Please design the frame that carries everything in a round robot vacuum. Datum: floor under the robot's centre, x right, y forward, z up.

- Shell: inner radius 172.4 at the floor, deck underside z 73.5. The front bumper needs 4 mm of travel.
- Tyres 70 x 19 at x ±120, y 0, z 35; they drop 30. Their arms turn on 29 mm barrels at y 59.7, z 29, with gear cases at x 130 to 146. At rest each arm's top, z 56.6, carries the robot.
- Caster: 48 across, 4 mm stem at y 135, thrust face z 33.2.
- Battery 135 x 37 x 37, from below, at y 84.
- Bin 189 wide, y -87.5 to -38.4, from above.
- Brush module 211 wide, y -34 to 31, on 4.8 mm pivots at y 55, z 19.4.
- Main board at z 57.
- Side brush drive, from below, its shaft at x 115, y 96.
- Lidar base at z 65.3; fan duct on bosses at x ±38, y -108, z 33.
- Mop tank, slid from behind onto rails under the floor at x ±137.
- Also the bumper's two leaf springs, the pump, speaker, charging pads and sensors.

The loaded robot weighs 39 N and bumps into furniture all day. Yearly need: 200,000.

So many seats in one piece, at 200,000 a year, call for injection moulding. PC-ABS takes the knocks better than plain ABS.

The base is a floor 2.5 mm thick, from z 19.5 to 22. Wheels, gear cases, motor barrels, battery and caster each get a bay that opens downward. The mould then draws straight, the modules go in from below, and the bay walls stiffen the floor as boxes.

In each gear-case bay a pad comes down to z 56.6, so the robot's weight passes from the arm straight into the roof. Two saddles over each barrel form the upper half of its bearing.

The caster's stem turns in a bore almost 10 mm long, tapering from 4.3 to 4.1 mm, which keeps it upright. The battery bay is 137 x 39 at its mouth, 1 mm clear all round.

A wall stands behind the bumper, with gaps for the sensors; it is 2.4 mm thick at its foot, and the draft thins it to 1.3 mm at its full height. Posts rise from the floor and the bay roofs to the board, lidar and deck.

The side brush drive's opening reaches 167.1 mm from the centre of the floor's round front, whose radius is 167. A plain round edge would be cut through there over about 4 mm, between two feather edges that won't fill well and will chip. So the floor bulges out in a disc 36 mm across round the drive's shaft. This leaves a rim of 2.6 mm, and still clears the bumper by 3.9 mm when that is pushed in.

The part in CadQuery (millimetres):

```python
"""Chassis."""

import math
import cadquery as cq

DRAFT = 0.6
WALL = 2.0
BIG, SMALL = 2.9, 2.2  # thread-forming screws
PILOT, CLEAR, BOSS = {BIG: 2.3, SMALL: 1.75}, {BIG: 3.2, SMALL: 2.4}, {BIG: 6.2, SMALL: 4.8}
BODY_R = 175
SKIN = 2.6
FLOOR_Z, FLOOR_TOP = 19.5, 22  # chassis floor
DECK_Z = 73.5
SHELL_END = -13
BUMPER_Y = 3
BUMPER_TRAVEL = 4
STRIP_Z = 17.5
WALL_ANGLE = 74
GUIDE = (70, 146)
PILLARS, DECK_POSTS, PILLAR_Z, SEAT_Z = [(62, -150), (122, -100)], [(118, 68), (63, 98)], 64, 70.5
COVER_SCREWS, COVER_TAB = [(75, 117), (37.7, 43.5)], (122, -52)
CLIFFS, CLIFF_SIZE = [(44, 152, -16), (156, 26, -81), (156, -25, -99)], (26, 9)
PAD_AT = (41, 130)
PAD_SIZE = 15.5
PAD_SEAT = 10.5
CASTER_Y = 135
CASTER_R = 24
CASTER_ROOF = 33.2
STEM_D = 4
WHEEL_R = 35
ARM = 60
PIVOT_Z = 29
CASE_X = 130.5
CASE_R = (14.5, 21.6)
BARREL_L = 38.5
SADDLES = (96, 122)
MOUNT_X = 98
MOUNT_EAR = 19.3
SPRING_X = 138
ANCHOR_Y = -20
HORN_STOP_Y = 47.1
BAY_ROOF = 60.5
DROP_SWITCH = (130, 43.5)
FRAME_PIVOT = (55, 19.4)
RISE = 5
CHIMNEY = (30, -26, -6)
INLET_Z = (52, 66)
SIDE_AT = (115, 96)
SIDE_STAGE = (0.5, 12, 40)
SIDE_LOBES = [(-35, 11), (-6, 16)]
SIDE_EARS = [(-38.5, -9.5), (16, -11)]
LIDAR_Z = 65.3
LIDAR_POSTS = [COVER_SCREWS[1], (27, 85)]
BIN_X = 94.5
BIN_Y = (-87.5, -38.4)
FILTER = (120, 36, 48)
BIN_HINGE = (60, -35.4, 70.5)
BIN_CATCH_Y = -76
BIN_DETENT_Y = -61
BIN_CATCH_Z = 62
HALL_SENSOR = (10, 8, 3)
BIN_SENSOR_AT = (99.2, -66)
TANK_SENSOR_AT = (128, -82)
DUCT_SCREW = (38, -108)
DUCT_TOP = 35
BATTERY, BATTERY_Y, BATTERY_ROOF, BATTERY_PLUG = (135, 37), 84, 52.5, (-62, 84, 9, 12)
BOARD_Z = 57
BOARD_SCREWS = [(55, 70), (13, 132.5), (80, 54)]
BRACKET_Z = 41
BRACKET_SCREW = (18, 147)
WALL_SENSOR = (156, 48)
LEAF_AT = (86, 132.5)
LEAF_ANGLE = -20
LEAF_Z = 40
LEAF_T = 0.4
LEAF_R = 2.4
LEAF_HIGH = 11
LEAF_HOLES = [(5, -6), (-4, -6)]
SPEAKER_AT, PUMP_AT, NIPPLES = (-108, 98), (-84, -125), [(-82, -101), (-70, -101)]
TANK_SEAL = (20, 8)
TANK_SEAL_Z = 21.4
NIPPLE_D = 3
NIPPLE_TOP = 31
TANK_LID_Z = 17.3
RAIL_X = 137
LATCH_AT = (148, -54)


def sin(a):
    return math.sin(math.radians(a))


def cos(a):
    return math.cos(math.radians(a))


def tan(a):
    return math.tan(math.radians(a))


def polar(r, a, x=0, y=0):
    return x + r * cos(a), y + r * sin(a)


def both(*points):
    """Each point, and its twin on the left."""
    return [(s * x, *rest) for x, *rest in points for s in (1, -1)]


def centres(stage):
    return stage[0] * (stage[1] + stage[2]) / 2


ARM_RISE = math.degrees(math.asin((WHEEL_R - PIVOT_Z) / ARM))
PIVOT_Y = ARM * cos(ARM_RISE)
SIDE_PINS = [(-2 * centres(SIDE_STAGE), 0), (-centres(SIDE_STAGE), 0)]
SIDE_PINION = polar(centres(SIDE_STAGE), 60, *SIDE_PINS[0])
LEAF_SCREW, LEAF_PIN = [
    (LEAF_AT[0] + x * cos(LEAF_ANGLE) - y * sin(LEAF_ANGLE), LEAF_AT[1] + x * sin(LEAF_ANGLE) + y * cos(LEAF_ANGLE))
    for x, y in LEAF_HOLES
]
LEAF_BLADE_Z = LEAF_R + 1.2
LEAF_TOP = LEAF_Z + LEAF_HIGH + LEAF_BLADE_Z  # the left leaf is the right one, upside down
TANK_SEAL_AT = ((NIPPLES[0][0] + NIPPLES[1][0]) / 2, NIPPLES[0][1])


def tile(x, y, w, d, r=0, angle=0):
    """A rectangle about its middle."""
    sketch = cq.Sketch().push([(x, y)]).rect(w, d, angle).reset()
    return sketch.vertices().fillet(r).reset() if r else sketch


def rect(x0, x1, y0, y1, r=0):
    return tile((x0 + x1) / 2, (y0 + y1) / 2, x1 - x0, y1 - y0, r)


def disc(x, y, d):
    return cq.Sketch().push([(x, y)]).circle(d / 2).reset()


def hull(*circles):
    """The outline drawn taut round circles (x, y, r), given counter-clockwise."""
    ways = [math.degrees(math.atan2(b[1] - a[1], b[0] - a[0]) - math.acos((a[2] - b[2]) / math.dist(a[:2], b[:2])))
            for a, b in zip(circles, (*circles[1:], circles[0]))]
    outline = cq.Sketch()
    for i, (x, y, r) in enumerate(circles):
        into, out = ways[i - 1], ways[i]
        next_x, next_y, next_r = circles[(i + 1) % len(circles)]
        end = polar(r, out, x, y)
        outline = (
            outline
            .arc(polar(r, into, x, y), polar(r, into + (out - into) % 360 / 2, x, y), end)
            .segment(end, polar(next_r, out, next_x, next_y))
        )
    return outline.assemble()


def rib(a, b, t):
    return tile((a[0] + b[0]) / 2, (a[1] + b[1]) / 2, math.dist(a, b), t, 0, math.degrees(math.atan2(b[1] - a[1], b[0] - a[0])))


def each(sketches):
    return sketches if isinstance(sketches, list) else [sketches]


def twins(solids):
    return solids.newObject(solids.vals() + [s.mirror("YZ") for s in solids.vals()])


def prism(sketches, z0, z1, draft=None, pair=False):
    """The sketches lie at z0 and narrow toward z1 by the draft; walls to 3 mm go without. pair repeats them on the left."""
    deep = abs(z1 - z0)
    draft = (DRAFT if deep > 3.001 else 0) if draft is None else draft
    solids = cq.Workplane("XY").placeSketch(*each(sketches)).extrude(deep, taper=draft)
    if z1 < z0:
        solids = solids.mirror("XY")
    solids = solids.translate((0, 0, z0)).solids()
    return twins(solids) if pair else solids


def holes(points, d, z0, z1, draft=0):
    return prism([disc(x, y, d) for x, y in points], z0, z1, draft)


def pilots(points, screw, z0, z1):
    return holes(points, PILOT[screw], z0, z1)


def bosses(body, points, screw, root, tip, deep=None):
    """Screw bosses with their pilot holes."""
    posts = prism([disc(x, y, BOSS[screw] + 2 * (tip - root) * tan(DRAFT)) for x, y in points], root, tip)
    return body.union(posts).cut(pilots(points, screw, tip, tip - (deep or (9 if screw == BIG else 6.5))))


def fence(x, y, w, d, r, z0, z1, t=1.5, angle=0):
    """A wall that stands on z0 round a seat of w by d."""
    flare = abs(z1 - z0) * tan(DRAFT) * (abs(z1 - z0) > 3.001)

    def shape(g):
        return disc(x, y, w + 2 * g) if w == d == 2 * r else tile(x, y, w + 2 * g, d + 2 * g, r + g if r else 0, angle)

    return prism(shape(t), z0, z1).cut(prism(shape(flare), z1, z0))


def skin_r(z):
    return BODY_R - (z - FLOOR_Z) * tan(DRAFT)


def side_outline(grow=0):
    """The side brush drive, about its output shaft."""
    x, y = SIDE_AT
    circles = [(0, 0, 15), (*SIDE_PINION, 13.5), (*SIDE_PINS[0], 13)]
    return [hull(*[(x + dx, y + dy, r + grow) for dx, dy, r in circles]),
            *[disc(x + dx, y + dy, 6.4 + 2 * grow) for dx, dy in SIDE_LOBES]]


def tank_rail():
    side = [(RAIL_X - 1, FLOOR_Z), (RAIL_X - 0.9, 15), (RAIL_X + 5, 15), (RAIL_X + 5, TANK_LID_Z - 0.15), (RAIL_X + 1, TANK_LID_Z - 0.15), (RAIL_X + 1, FLOOR_Z)]
    rail = cq.Workplane("XZ", origin=(0, -40, 0)).polyline(side).close().extrude(40)
    return rail.intersect(prism(rect(130, 150, -70, -46), FLOOR_Z, 14))


def rail_window():
    return rect(RAIL_X + 1, RAIL_X + 5.4, -70.4, -45.6)


def barrel_seat(x):
    """The bore in which a wheel's motor barrel swings, at the saddle at x."""
    r = CASE_R[0] - (CASE_X - x - 1.7) * tan(DRAFT) + 0.1
    return cq.Workplane("YZ", origin=(x - 3, PIVOT_Y, PIVOT_Z)).circle(r).extrude(6)


px, py = PAD_AT
bx, by = BATTERY[0] / 2 + 1, BATTERY[1] / 2 + 1
well = (0, sum(BIN_Y) / 2, 2 * BIN_X + 1, BIN_Y[1] - BIN_Y[0] + 1.2, 5)

rear = prism(disc(0, 0, 344.2), FLOOR_Z, FLOOR_TOP).intersect(prism(rect(-180, 180, -180, SHELL_END), FLOOR_Z, FLOOR_TOP))
body = prism(disc(0, -3, 334), FLOOR_Z, FLOOR_TOP).union(rear)
body = body.union(prism(disc(*SIDE_AT, 36), FLOOR_Z, FLOOR_TOP))  # leaves a rim outside the side brush drive's opening
stop = prism(disc(0, BUMPER_Y - BUMPER_TRAVEL, 2 * (skin_r(FLOOR_TOP) - SKIN)), FLOOR_Z, FLOOR_TOP)
body = body.union(stop.intersect(prism(rect(-14, 14, 160, 180), FLOOR_Z, FLOOR_TOP)))  # the bumper's stop

# The wall behind the bumper, low round the nose, with gaps for the sensors
rim = fence(0, -3, 329.2, 329.2, 164.6, FLOOR_TOP, DECK_Z - 0.3, 2.4)
gaps = [
    prism(rect(-180, 180, -180, -44.9), 74, 21),
    prism(rect(-180, 180, 100, 180), 74, 36),
    prism(tile(*WALL_SENSOR, 16, 30, 0, -WALL_ANGLE), 74, 21),
    prism(rect(112, 145, 92, 118), 74, 21),
    prism(rect(27, 62, 140, 170), 37, 21, pair=True),
    prism(rect(147.4, 165, 52, 80), 74, 21, pair=True),
]
for gap in gaps:
    rim = rim.cut(gap)
body = body.union(rim)

# Bin well with its notches for the inlet and the fan's duct; the brush bay's wall; baffles for the exhaust
ribs = [rib(polar(r - 1, a), polar(169, a), 1.8) for r, a in ((108, -27), (122, -47), (125, -55))]
body = (
    body
    .union(fence(*well, FLOOR_TOP, DECK_Z - 0.2, 2.5))
    .cut(prism(rect(-CHIMNEY[0] - 1.9, CHIMNEY[0] + 1.9, -40, -33), DECK_Z, INLET_Z[0] - 1.5))
    .cut(prism(tile(0, BIN_Y[0] - 2, FILTER[0] - 1, 6), DECK_Z, FILTER[2] - FILTER[1] / 2 + 0.5))
    .cut(prism(tile(BIN_HINGE[0], BIN_HINGE[1], 17, 7), DECK_Z, BIN_HINGE[2] - 4, pair=True))
    .cut(prism(rect(BIN_X - 1, BIN_X + 5, BIN_CATCH_Y - 6.3, BIN_DETENT_Y + 6.5), DECK_Z, BIN_CATCH_Z - 3.5, pair=True))
    .union(prism(rect(-107, 107, 36.5, 38.5), FLOOR_TOP, 40))
    .union(prism(rib((BIN_X + 1.7, -79.8), PILLARS[1], 2.4), FLOOR_TOP, 58, pair=True))
    .union(prism([rib((BIN_X + 1.5, -45), (163, -45), 1.8), *ribs[:1]], FLOOR_TOP, 52, pair=True))
    .union(prism(ribs[1:], FLOOR_TOP, 44))
)

# Bays that open downward: tyre, gear case and motor barrel of each wheel; battery; caster
bays = [((108.3, 131.3, -38, 38), 71.3), ((126, 146.8, -24, PIVOT_Y + 15.8), BAY_ROOF - WALL),
        ((CASE_X - BARREL_L - 0.4, 127, PIVOT_Y - 15.5, PIVOT_Y + 15.5), 45), ((85, 93, PIVOT_Y - 5, PIVOT_Y + 5), 38)]
for (x0, x1, y0, y1), roof in bays:
    body = body.union(prism(rect(x0 - WALL, x1 + WALL, y0 - WALL, y1 + WALL, 2), FLOOR_Z, roof + WALL, pair=True))
body = (
    body
    .union(prism(tile(0, BATTERY_Y, 2 * bx + 4, 2 * by + 4, 4), FLOOR_Z, BATTERY_ROOF))
    .union(prism(disc(0, CASTER_Y, 2 * CASTER_R + 6.5), FLOOR_Z, CASTER_ROOF + WALL))
    .union(prism(disc(0, CASTER_Y, 8), CASTER_ROOF, 43))
    .union(prism([tile(0, FRAME_PIVOT[0], 65, 9.5, 2), rect(-26.6, 26.6, 37.5, FRAME_PIVOT[0])], FLOOR_TOP, 24))
)

# Posts and bosses on top
body = body.union(prism([disc(*at, 10.4) for at in both(*PILLARS)], FLOOR_TOP, PILLAR_Z))
body = bosses(body, both(DECK_POSTS[0]), BIG, 46, SEAT_Z)
body = bosses(body, both(DECK_POSTS[1]), BIG, BATTERY_ROOF, SEAT_Z)
body = bosses(body, both(LIDAR_POSTS[0]), SMALL, FLOOR_TOP, LIDAR_Z)
body = bosses(body, both(LIDAR_POSTS[1]), SMALL, BATTERY_ROOF, LIDAR_Z)
body = bosses(body, both(BOARD_SCREWS[0]), SMALL, BATTERY_ROOF, BOARD_Z, 5.5)
body = bosses(body, both(BOARD_SCREWS[1]), SMALL, CASTER_ROOF + 1, BOARD_Z)
body = bosses(body, both(BOARD_SCREWS[2]), SMALL, FLOOR_TOP, BOARD_Z)
body = bosses(body, both(BRACKET_SCREW), SMALL, CASTER_ROOF + 1, BRACKET_Z, 5.8)
for screw_at, pin_at, z in zip(both(LEAF_SCREW), both(LEAF_PIN), (LEAF_Z, LEAF_TOP - LEAF_T)):
    body = body.union(prism([disc(*pin_at, 4.4), rib(screw_at, pin_at, 2)], FLOOR_TOP, z))
    body = body.union(prism(disc(*pin_at, CLEAR[SMALL] - 0.1), z, z + 1.6))
    body = bosses(body, [screw_at], SMALL, FLOOR_TOP, z, 7.5)
body = bosses(body, both(DUCT_SCREW), BIG, FLOOR_TOP, DUCT_TOP - WALL)
body = body.union(prism(disc(SPRING_X, ANCHOR_Y, 4.1), BAY_ROOF, 70.5, pair=True))
from_below = both(COVER_TAB, (MOUNT_X, PIVOT_Y + MOUNT_EAR), (MOUNT_X, PIVOT_Y - MOUNT_EAR))
side_ears = [(SIDE_AT[0] + x, SIDE_AT[1] + y) for x, y in SIDE_EARS]
body = (
    body
    .union(prism([disc(*at, BOSS[BIG]) for at in from_below] + [disc(*at, BOSS[SMALL]) for at in side_ears], FLOOR_TOP, 30))
    .union(prism([disc(*at, BOSS[BIG]) for at in both(*COVER_SCREWS)], FLOOR_TOP, 26.5))
    .union(
        cq.Workplane("XY", origin=(*TANK_SEAL_AT, FLOOR_TOP))
        .slot2D(TANK_SEAL[0] + 3.4, TANK_SEAL[1] + 3.4)
        .extrude(TANK_SEAL_Z + WALL - FLOOR_TOP)
    )
)

# Nipples with a lead-in at their tip
lead = 0.3
root_r = (NIPPLE_D + 0.15) / 2
shoulder = NIPPLE_TOP - lead
tip_r = root_r - (shoulder - FLOOR_TOP) * tan(DRAFT)
nipple = (
    cq.Workplane("XZ")
    .polyline([(0, FLOOR_TOP), (root_r, FLOOR_TOP), (tip_r, shoulder), (tip_r - lead, NIPPLE_TOP), (0, NIPPLE_TOP)])
    .close()
    .revolve(360, (0, 0, 0), (0, 1, 0))
)
for at in NIPPLES:
    body = body.union(nipple.translate((*at, 0)))

body = (
    body
    .union(fence(*SPEAKER_AT, 28, 28, 14, FLOOR_TOP, 25))
    .union(fence(*PUMP_AT, 36, 16, 1, FLOOR_TOP, 25))
    .union(fence(*WALL_SENSOR, 10, 8, 0, FLOOR_TOP, 25, 1.3, -WALL_ANGLE))
    .union(fence(*TANK_SENSOR_AT, HALL_SENSOR[0] + 0.2, HALL_SENSOR[1] + 0.2, 0, FLOOR_TOP, 24, 1.3))
    .union(fence(*BIN_SENSOR_AT, HALL_SENSOR[2] + 0.2, HALL_SENSOR[0] + 0.2, 0, FLOOR_TOP, 24, 1.3))
)

# Under the floor: seats of the charging pads, the bumper's guide pins, the cover's bosses, the tank's rails
body = (
    body
    .union(prism(tile(px, py, 24, 24, 3.8), FLOOR_Z, PAD_SEAT, pair=True))
    .union(prism(disc(*GUIDE, 3), FLOOR_Z, STRIP_Z - 0.2, pair=True))
    .union(prism([disc(*at, BOSS[BIG]) for at in both(*COVER_SCREWS)], FLOOR_Z, 16))
    .union(fence(0, BATTERY_Y, 2 * bx, 2 * by, 2, FLOOR_Z, 13.5, 1.6))
    .union(twins(tank_rail()))
)

# The bays' rooms, with two saddles over each motor barrel
rooms = [prism(rect(*size), FLOOR_Z, roof) for size, roof in bays]
for x in SADDLES:
    rooms[2] = rooms[2].cut(prism(tile(x, PIVOT_Y, 3.4, 40), 45, PIVOT_Z).cut(barrel_seat(x)))
for room in rooms:
    body = body.cut(twins(room))
body = body.union(prism(rect(CASE_X + 1.5, CASE_X + 10.5, -2, 2), BAY_ROOF - WALL, WHEEL_R + CASE_R[1], pair=True))  # the robot's weight rests on the wheel arms here
body = (
    body
    .cut(prism(tile(0, BATTERY_Y, 2 * bx, 2 * by, 2), FLOOR_Z, BATTERY_ROOF - WALL))
    .cut(prism(disc(0, CASTER_Y, 2 * CASTER_R + 2.5), FLOOR_Z, CASTER_ROOF))
    .cut(prism(disc(0, CASTER_Y, STEM_D + 0.3), CASTER_ROOF, 43))
    .cut(cq.Workplane("YZ", origin=(-30.2, *FRAME_PIVOT)).circle(5.1 / 2).extrude(60.4))
)
frame_roof = FRAME_PIVOT[1] + (FRAME_PIVOT[0] - 36.5) * tan(RISE)
body = body.cut(prism(rect(-24.6, 24.6, 36, FRAME_PIVOT[0]), FLOOR_Z, frame_roof))  # the brush frame rides up against this roof
body = (
    body
    .cut(prism(tile(px, py, 20, 20, 1.8), FLOOR_TOP, PAD_SEAT + WALL, pair=True))
    .cut(prism([tile(px + s * 7.6, py, 1.3, PAD_SIZE + 0.5) for s in (1, -1)], PAD_SEAT + WALL, PAD_SEAT, pair=True))
    .cut(holes(both(*PILLARS), 6.8, FLOOR_Z, PILLAR_Z - WALL, DRAFT))
    .cut(holes(both(*PILLARS), CLEAR[BIG], PILLAR_Z, PILLAR_Z - WALL))
    .cut(pilots(from_below, BIG, FLOOR_Z, 28.4))
    .cut(pilots(both(*COVER_SCREWS), BIG, 16, 24.8))
    .cut(pilots(side_ears, SMALL, FLOOR_Z, 26))
    .cut(
        cq.Workplane("XY", origin=(*TANK_SEAL_AT, FLOOR_Z))
        .slot2D(TANK_SEAL[0] + 0.4, TANK_SEAL[1] + 0.4)
        .extrude(TANK_SEAL_Z - FLOOR_Z)
    )
    .cut(holes(NIPPLES, 1.6, TANK_SEAL_Z, NIPPLE_TOP, DRAFT))
)

# Openings in the roofs for the spring horns, switches and leads
horn = rect(129.5, 143.5, HORN_STOP_Y, 74.5)
switch_leads = [disc(DROP_SWITCH[0] + s * 2, DROP_SWITCH[1], 1.6) for s in (1, -1)]
body = (
    body
    .cut(prism([horn, *switch_leads], BAY_ROOF, BAY_ROOF - WALL, pair=True))
    .cut(prism(tile(87.7, PIVOT_Y, 4.6, 8), 40, 38, pair=True))
    .cut(prism(tile(*BATTERY_PLUG, 1), BATTERY_ROOF, BATTERY_ROOF - WALL))
)

# Openings in the floor
speaker_holes = [disc(*polar(7, 60 * k, *SPEAKER_AT), 3) for k in range(6)]
cliff_windows = [tile(x, y, *CLIFF_SIZE, 3, a) for x, y, a in CLIFFS]
body = (
    body
    .cut(prism([tile(*well), rect(-106.3, 106.3, -35.2, 36.5), *side_outline(0.4), *speaker_holes], FLOOR_TOP, FLOOR_Z))
    .cut(prism([rail_window(), tile(*LATCH_AT, 7, 2.9), *cliff_windows], FLOOR_TOP, FLOOR_Z, pair=True))
)

result = body
```
